Needed: 40,000 propellers a year, two per aircraft, for the rotors of a camera quadcopter that turn clockwise seen from above. Each must lift 7 N at about 8,500 rpm on no more than 0.12 N m, and hover at about 2.1 N.

From the motor's seat, a face 14 mm across, rises a stud 6 mm in diameter with two flats 5 mm apart. A nut 12.5 mm across clamps the hub, and its thread needs the hub to be 6.5 mm high. The next rotor's axis is 270 mm away, so stay under 250 mm in diameter. Nothing may reach lower than 6 mm below the seat, where the arm is. The motor comes higher: within 14 mm of the axis its cap slopes from the seat's edge to 4.8 mm below the seat, and the blades must clear it. The motor can reach 10,500 rpm unloaded. Pilots swap propellers in the field and must not mix up the two hands. A ring with an arrowhead, sunk into the top of each arm, shows which way its rotor turns.

The blade must stay stiff and thin at a tip speed of 102 m/s, so I mould it in PA6 with 30% glass.

I choose 230 mm, which leaves 40 mm to the next disc. The blade angle falls from 30 degrees near the hub to 9 at the tip, for a pitch of about 114 mm over the working part. The blade is widest, 26 mm, at 70 mm radius. It thins from 3.8 mm near the hub to 0.9 mm at the tip, as the bending does. Its lift, 3.5 N at about 80 mm, bends the root with 245 N mm, roughly 20 MPa in the aerofoil section. At 8,500 rpm the blade's own mass also pulls at that section, 10 mm from the axis, with about 190 N. Over its 26 mm² that adds 7 MPa and makes 27 MPa in all, against a strength of about 100 MPa for moist PA6 with 30% glass.

The hub is 13 mm across, and its bore has the stud's two flats with 0.06 mm of play a side, so they carry the torque. The gate sits in a dimple under the nut, and a second dimple opposite keeps the balance. A raised arrow on each blade shows the way it turns.

The part in build123d (millimetres):

```python
"""Propeller CW. The origin is the middle of the hub and z points up, so the motor's seat lies at z = -3.25."""

import math
from build123d import *

DRAFT = 1
GATE_SINK = 0.6  # a gate's vestige lies this far under a face that seats
RELIEF = 0.2
STUD_D = 6
STUD_FLATS = 5
PROP_D, HUB_D, HUB_H = 230, 13, 6.5
HUB_DIMPLE_D, HUB_DIMPLE_Y = 2.6, 4.5
BLADE = ((4, 3.8, 12, 4.3, -0.9), (10, 4.8, 24, 3.8, -1.1), (20, 7, 30, 2.8, -2.4), (32, 9.4, 28, 2.3, -2.9), (50, 11.8, 20, 2.1, -2.1), (70, 12.8, 14.5, 1.9, -1.1),
         (86, 11.7, 12, 1.6, -0.2), (100, 9.2, 10.3, 1.3, 0.3), (109, 6.2, 9.5, 1.1, 0.6), (113.5, 3.5, 9, 1, 0.7), (PROP_D / 2, 1.6, 9, 0.9, 0.7))
BLADE_STATIONS = (4, 7, 11, 16, 22, 29, 37, 46, 56, 66, 76, 86, 94, 101, 106, 110, 112.5, 114.2, PROP_D / 2)
BLADE_EDGE = 0.6
BLADE_ARROW_X, BLADE_ARROW = 26, (9, 1.2, 3.6)  # shaft 9 - 3.6 long and 1.2 wide; the head is a triangle in a circle 3.6 across, centred on the shaft's end: 7.2 long in all


def tan(degrees):
    return math.tan(math.radians(degrees))


def faired(rows, x):
    """The values at x on smooth curves that pass through the rows and never overshoot them."""
    k = max(i for i in range(len(rows) - 1) if i == 0 or rows[i][0] <= x)
    step = rows[k + 1][0] - rows[k][0]
    t, values = (x - rows[k][0]) / step, []
    for c in range(1, len(rows[0])):
        rates = [(b[c] - a[c]) / (b[0] - a[0]) for a, b in zip(rows, rows[1:])]
        slopes = [rates[0], *(2 * p * q / (p + q) if p * q > 0 else 0 for p, q in zip(rates, rates[1:])), rates[-1]]
        values.append((1 + 2 * t) * (1 - t) ** 2 * rows[k][c] + t * t * (3 - 2 * t) * rows[k + 1][c] + step * t * (1 - t) * ((1 - t) * slopes[k] - t * slopes[k + 1]))
    return values


def post(d, start, end, lean=DRAFT):
    """A drafted post or core pin on the z axis, d across at its free end, wider at its start."""
    wide = d / 2 + abs(end - start) * tan(lean)
    with BuildPart() as pin:
        with BuildSketch(Plane.XZ):
            Polygon((0, start), (wide, start), (d / 2, end), (0, end), align=None)
        revolve(axis=Axis.Z)
    return pin.part


def blade_chord(r, hand):
    """The trailing and the leading edge of the blade at radius r, as (y, z), and its thickness."""
    half, angle, thick, height = faired(BLADE, r)
    return (-hand * half, height - half * tan(angle)), (hand * half, height + half * tan(angle)), thick


def stud_section(play):
    with BuildSketch() as section:
        Circle(STUD_D / 2 + play)
        Rectangle(STUD_D + 2, STUD_FLATS + 2 * play, mode=Mode.INTERSECT)
    return section.sketch


hand = -1

with BuildPart() as blade:
    for r in BLADE_STATIONS:
        trail, lead, thick = blade_chord(r, hand)
        at = lambda share, lift: (lead[0] + (trail[0] - lead[0]) * share, lead[1] + (trail[1] - lead[1]) * share + lift)
        edge, hump = BLADE_EDGE / 2, thick - BLADE_EDGE
        with BuildSketch(Plane.YZ.offset(r)):
            with BuildLine():
                Bezier(at(0, edge), at(0.06, edge + 1.25 * hump), at(0.5, edge + hump), at(1, edge))
                Line(at(1, edge), at(1, -edge))
                Bezier(at(1, -edge), at(0.5, -edge), at(0.06, -edge - 0.35 * hump), at(0, -edge))
                Line(at(0, -edge), at(0, edge))
            make_face()
    loft()
# an arrow on the top of each blade points the way it turns, like the ring on its arm
with BuildPart() as arrow:
    (length, shaft, head), (_, angle, thick, height) = BLADE_ARROW, faired(BLADE, BLADE_ARROW_X)
    with BuildSketch(Plane((BLADE_ARROW_X, 0, height + 0.72 * thick + RELIEF), x_dir=(1, 0, 0), z_dir=(0, -hand * tan(angle + 3), 1))):
        Rectangle(shaft, length - head)
        with Locations((0, hand * (length - head) / 2)):
            RegularPolygon(head / 2, 3, rotation=hand * 90)
    extrude(amount=thick / 2, dir=(0, 0, -1))
with BuildPart() as prop:
    with BuildSketch(Plane.XZ):
        Polygon((0, -HUB_H / 2), (HUB_D / 2 - 0.15, -HUB_H / 2), (HUB_D / 2, 0), (HUB_D / 2 - 0.15, HUB_H / 2), (0, HUB_H / 2), align=None)
    revolve(axis=Axis.Z)
    add([Rot(0, 0, angle) * one.part for angle in (0, 180) for one in (blade, arrow)])
    extrude(stud_section(0.06), HUB_H, both=True, mode=Mode.SUBTRACT)
    # one dimple under the nut takes the gate, and the other balances it
    add([Pos(0, way * HUB_DIMPLE_Y) * post(HUB_DIMPLE_D, HUB_H / 2, HUB_H / 2 - GATE_SINK, 5) for way in (-1, 1)], mode=Mode.SUBTRACT)

result = prop.part
```
